- Holds a ranging laser and a display behind the windows in a cart's end wall. At one end of the cart only the laser is fitted.
- Datum: x from the wall's centre, y inward from its inner face, z from the rail ledge.
- M4 screws come through the wall at x = ±56, z = −12 and 91.
- Display: centred at z = 44, back at y = 44, M4 threads in its back at x = ±23, a 12 mm plug in the middle.
- Laser: looks up by 10° through a window at z = 97. Its side face at x = −38 has two M4 threads, at y = 25.2, z = 102.2 and y = 22.1, z = 84.5. Its 12 mm plug points back along the beam's axis, which crosses y = 44 at z = 90.
- A round sensor at z = −3, 40 mm deep, sends its lead straight back.
- Room: z = −20 to 123, x = ±69.
- Loads under 0.2 kg, but the aim must hold. 600 a year.

Two instruments need support at different faces, one at its back and one at its side. A hat section offers both: the brims lie on the wall, the back takes the display and one flank takes the laser.

I fold it from 4 mm S235, laser cut and zinc plated. That is stiffer than the weights demand, but it lets the brims carry M4 threads, so the screws from outside need no nuts behind the wall.

The hat is 76 mm wide inside, so that the laser's side face at x = −38 lies flat on the flank. Its back stands 44 mm from the wall, where the display ends. The 10° tilt is set by the two laser holes alone, which needs no slanted fold or wedge.

In the back, 16 mm holes pass both plugs. An open slot at the bottom lets the round sensor's lead out and the bracket slip over it. The bracket is 134 mm high and wide, within the room given.

The model, in FreeCAD:

```python
"""Sensor bracket. A hat section whose brims lie on the inside of the end wall, at y = 0. The display is screwed to its back and the laser, at a slant, to one flank."""

import math
import FreeCAD as App
import Part
from FreeCAD import Vector

BRACKET_SCREW_X = 56
FASCIA_SCREW_Z = (-12, 91)
LASER_Z = 97
LASER_TILT = 10
LASER_BACK = 3
LASER_SCREWS = (18, 21)
DISPLAY_Z = 44
SENSOR_Z = -3
HAT_T, HAT_INSIDE, HAT_DEPTH, HAT_W, HAT_Z = 4, 76, 44, 134, (-18, 116)  # bracket of laser and display
HAT_SCREWS = 46
HAT_PLUG_HOLE = 16
CLEAR = {3: 3.4, 4: 4.5, 6: 6.6, 8: 9, 10: 11, 12: 13.5}
SIDES = (-1, 1)


def mirrored(half):
    return half + [(-x, y) for x, y in reversed(half)]


def upright_edges(solid, corners, z):
    """Edges along z whose middles lie at the corners, at height z."""
    middles = [Vector(x, y, z) for x, y in corners]
    return [e for e in solid.Edges if any(e.CenterOfMass.distanceToPoint(m) < 0.001 for m in middles)]


LASER_AXIS = Vector(0, -math.cos(math.radians(LASER_TILT)), math.sin(math.radians(LASER_TILT)))
LASER_UP = Vector(0, math.sin(math.radians(LASER_TILT)), math.cos(math.radians(LASER_TILT)))
LASER_FRONT = Vector(-HAT_INSIDE / 2, LASER_BACK, LASER_Z)  # the front of its body, from the wall's inner face
LASER_HOLES = [LASER_FRONT + LASER_UP * (s * LASER_SCREWS[0] / 2) - LASER_AXIS * LASER_SCREWS[1] for s in SIDES]

low, high = HAT_Z
inner, outer = HAT_INSIDE / 2, HAT_INSIDE / 2 + HAT_T
line = mirrored([(-HAT_W / 2, HAT_T), (-outer, HAT_T), (-outer, HAT_DEPTH + HAT_T)])
back = mirrored([(-HAT_W / 2, 0), (-inner, 0), (-inner, HAT_DEPTH)])
points = [Vector(x, y, low) for x, y in line + back[::-1]]
hat = Part.Face(Part.makePolygon(points + points[:1])).extrude(Vector(0, 0, high - low))

# the inside radius of the bends is the sheet's thickness
middle = (low + high) / 2
inside = mirrored([(-outer, HAT_T), (-inner, HAT_DEPTH)])
outside = mirrored([(-inner, 0), (-outer, HAT_DEPTH + HAT_T)])
hat = hat.makeFillet(HAT_T, upright_edges(hat, inside, middle))
hat = hat.makeFillet(2 * HAT_T, upright_edges(hat, outside, middle))

holes = [(s * BRACKET_SCREW_X, z, 4) for s in SIDES for z in FASCIA_SCREW_Z]
holes += [(s * HAT_SCREWS / 2, DISPLAY_Z, CLEAR[4]) for s in SIDES]
holes += [
    (0, LASER_Z - (HAT_DEPTH - LASER_BACK) * math.tan(math.radians(LASER_TILT)), HAT_PLUG_HOLE),
    (0, DISPLAY_Z, HAT_PLUG_HOLE),
]
cuts = [Part.makeCylinder(d / 2, HAT_DEPTH + HAT_T, Vector(x, 0, z), Vector(0, 1, 0)) for x, z, d in holes]

# the round sensor's lead
r = HAT_PLUG_HOLE / 2
arc = Part.Arc(Vector(-r, 0, SENSOR_Z), Vector(0, 0, SENSOR_Z + r), Vector(r, 0, SENSOR_Z))
sides = Part.makePolygon([
    Vector(r, 0, SENSOR_Z),
    Vector(r, 0, low - 1),
    Vector(-r, 0, low - 1),
    Vector(-r, 0, SENSOR_Z),
])
slot = Part.Face(Part.Wire([arc.toShape()] + sides.Edges))
cuts.append(slot.extrude(Vector(0, HAT_DEPTH + HAT_T, 0)))

cuts += [Part.makeCylinder(CLEAR[4] / 2, HAT_T, p, Vector(-1, 0, 0)) for p in LASER_HOLES]

result = hat.cut(cuts)
Part.show(result)
```
